A drone stands on two skids. At the rear right, this foot joins the slanting leg to the skid. Datum: the ground under the skid's axis; x outward, y to the rear, z up.

- Skid: 12 mm carbon tube along y, its axis at z = 12, with an upright 3 mm hole at y = 1. It is slid through lengthwise.
- Leg: carbon tube 12/8 mm. The middle of its lower end is at (-4, 0, 24), and it rises along (-64, -61, 425). A 3 mm hole crosses it fore and aft, 13 mm from that end.
- Both tubes must be locked, and be replaceable with a screwdriver.
- In a tilted landing this foot takes the whole 245 N.
- Grass, grit and sun, 0 to 40 °C. Only 50 a year are needed.

The leg slants in two directions, which would take an angled set-up on a mill. Printing makes that bore at no extra cost, and 50 a year would not pay for a mould. ASA stands up to sun.

The leg sits about 20 mm deep in a 12.2 mm bore with a closed floor. The tube's end is 63 mm², so 245 N presses the floor with 3.9 MPa. The skid passes through a second 12.2 mm bore, with 5.9 mm of material under it and beside it.

The lower 14 mm is a plain block, 24 x 30 mm, which gives a broad sole. Above it the foot leans inward with the leg and ends at 44 mm, 25 mm square.

One 2.9 mm thread-forming screw crosses the leg, and another comes up through the skid. The lower one's head is sunk 2.5 mm, so it does not touch the ground.

CAD program (build123d, mm):

```python
"""Rear right foot."""

import math
from build123d import *

PILOT_2_9 = 2.3
LEG_SEAT = 12.2
SKID_X, SKID_Z, SKID_Y, CROSSBAR_Y = 309, 12, (-213, 229), -220
FRONT_LEG, REAR_LEG = ((172, -134, 449), (308, -219, 24)), ((241, 87, 449), (305, 148, 24))  # top and bottom ends
LEG_PIN_TOP, LEG_PIN_FOOT, LEG_PIN_SEAT = 19, 13, 10  # cross screws, from the ends of the leg and from its middle
FOOT_H, FOOT_SOLE = 44, 14
REAR_FOOT = ((297, 321, 134, 164), (289, 314, 133, 158))
SKID_PEG_Y, CROSSBAR_PEG_X, PEG_SINK = (-204, 149), 298, 2.5  # screws from below
UP = (Align.CENTER, Align.CENTER, Align.MIN)
CUT = Mode.SUBTRACT
X, Y, Z = Vector(1, 0, 0), Vector(0, 1, 0), Vector(0, 0, 1)


def boss(starts, way, d, length, mode=Mode.ADD):
    """Round bosses that run from each start along way."""
    with Locations(*[Plane(start, z_dir=way) for start in starts]):
        Cylinder(d / 2, length, align=UP, mode=mode)


def bore(starts, way, d, depth, lead_in=0):
    """Holes that run from each start along way, with a chamfer at the mouth."""
    boss(starts, way, d, depth, CUT)
    if lead_in:
        with Locations(*[Plane(start, z_dir=way) for start in starts]):
            Cone(d / 2 + lead_in, d / 2, lead_in, align=UP, mode=CUT)


def leg_plane(leg, side, outward):
    """At the leg's top end: z runs down the leg, x as nearly outward as it can."""
    top, low = (Vector(side * x, y, z) for x, y, z in leg)
    down, outward = (low - top).normalized(), Vector(side * outward.X, outward.Y, 0)
    return Plane(top, x_dir=outward - down * outward.dot(down), z_dir=down)


def leg_length(leg):
    return round((Vector(leg[1]) - Vector(leg[0])).length)


def leg_pin(leg, side, outward, foot):
    """The middle of a leg at a cross screw, and the way to the screw's head."""
    plane = leg_plane(leg, side, outward)
    way = plane.x_dir if not foot or leg is FRONT_LEG else plane.y_dir * -math.copysign(1, plane.y_dir.Y)
    return plane.origin + plane.z_dir * (leg_length(leg) - LEG_PIN_FOOT if foot else LEG_PIN_TOP), way


def foot_origin(leg, side):
    return Vector(side * SKID_X, leg[1][1], 0)


def cross_screw_holes(middle, way):
    """Seat and pilot hole of a screw through a leg."""
    bore([middle + way * LEG_PIN_SEAT], way, 6.5, 8)
    bore([middle + way * LEG_PIN_SEAT], -way, PILOT_2_9, 2 * LEG_PIN_SEAT)


def foot_pegs(leg, side):
    """Where screws from below lock skid and crossbar."""
    return [(side * SKID_X, SKID_PEG_Y[0]), (side * CROSSBAR_PEG_X, CROSSBAR_Y)] if leg is FRONT_LEG else [(side * SKID_X, SKID_PEG_Y[1])]


leg = REAR_LEG
side = 1
outward = X
limits = REAR_FOOT

origin, plane = foot_origin(leg, side), leg_plane(leg, side, outward)
middle, way = leg_pin(leg, side, outward, True)
with BuildPart() as part:
    for z, (x0, x1, y0, y1) in zip((0, FOOT_SOLE, FOOT_H), (limits[0], *limits)):
        with BuildSketch(Plane.XY.offset(z)):
            with Locations((side * (x0 + x1) / 2 - origin.X, (y0 + y1) / 2 - origin.Y)):
                RectangleRounded(x1 - x0, y1 - y0, 3)
    loft(ruled=True)
    bore([plane.origin + plane.z_dir * leg_length(leg) - origin], -plane.z_dir, LEG_SEAT, FOOT_H)
    cross_screw_holes(middle - origin, way)
    bore([Vector(origin.X, SKID_Y[0], SKID_Z) - origin], Y, LEG_SEAT, SKID_Y[1] - SKID_Y[0])
    if leg is FRONT_LEG:
        bore([Vector(-2 * SKID_X, CROSSBAR_Y, SKID_Z) - origin], X, LEG_SEAT, 4 * SKID_X)
    pegs = [Vector(x, y, 0) - origin for x, y in foot_pegs(leg, side)]
    bore(pegs, Z, 6.5, PEG_SINK)
    bore(pegs, Z, PILOT_2_9, PEG_SINK + 20)

result = part.part
```
